- Carries the rear foot of a hanging robot in its stand. 300 a year.
- Datum: the robot's vertical axis, and the top of the stand's beams.
- It spans between two side beams, whose inner faces stand 610 mm left and 490 mm right of the axis. Their tops are flush with its own.
- The stand's rear beam begins 650 mm behind the axis.
- A seat plate, 150 x 220 mm, sits on top, centred 156 mm left and 469 mm behind. Its long side is turned 30 degrees to the beam, and it reaches back to 589 mm.
- The foot itself hangs 400 mm behind the axis, off the beam's front.
- Load at the foot: 600 N down, partly alternating. It may sink 0.05 mm at most.
- Cable eyes sit on top and underside.

The foot hangs in front of the beam, so the beam is twisted as well as bent. A closed box resists both; an open channel would twist far more.

I take square tube, 125 x 125 x 4.5 mm, in S235, which welds and paints without special care. Placed from 470 to 595 mm behind the axis, it lies under the seat's rear half and stays 55 mm clear of the rear beam.

As a simple beam with the load in the middle, it sags 600 x 1100³ / (48 x 206,000 x 5.1 million) = 0.02 mm. The twist from 600 N at 132 mm adds about 0.005 mm at the foot. Both stay well inside 0.05 mm.

The tube is sawn square to 1100 mm, and its upright walls butt against the side beams' flat walls. Its top and bottom walls end at the side beams' rounded corners, of 9 mm radius. The gap there widens from 1.2 mm at the wall's inner face to 9 mm at its outer face, and the weld must fill it. It has no holes, since the seat and cable eyes are welded on.

The part in build123d (millimetres):

```python
"""Cross beam. The origin is the middle of its left end, 610 left of the robot's axis, 532.5 behind it and 62.5 under the beams' top. Z runs along the beam to the right, X points down and Y to the rear."""

from build123d import *

STAND_SIZE = (1350, 1550)
POST = 125
POST_WALL = 4.5
POST_CORNER = 9
STAND_INSIDE = (STAND_SIZE[0] / 2 - POST, STAND_SIZE[1] / 2 - POST)
length = 2 * STAND_INSIDE[0]
size = (POST, POST)
wall = POST_WALL

with BuildPart() as tube:
    with BuildSketch():
        RectangleRounded(*size, POST_CORNER)
        RectangleRounded(size[0] - 2 * wall, size[1] - 2 * wall, POST_CORNER - wall, mode=Mode.SUBTRACT)
    extrude(amount=length)

result = tube.part
```
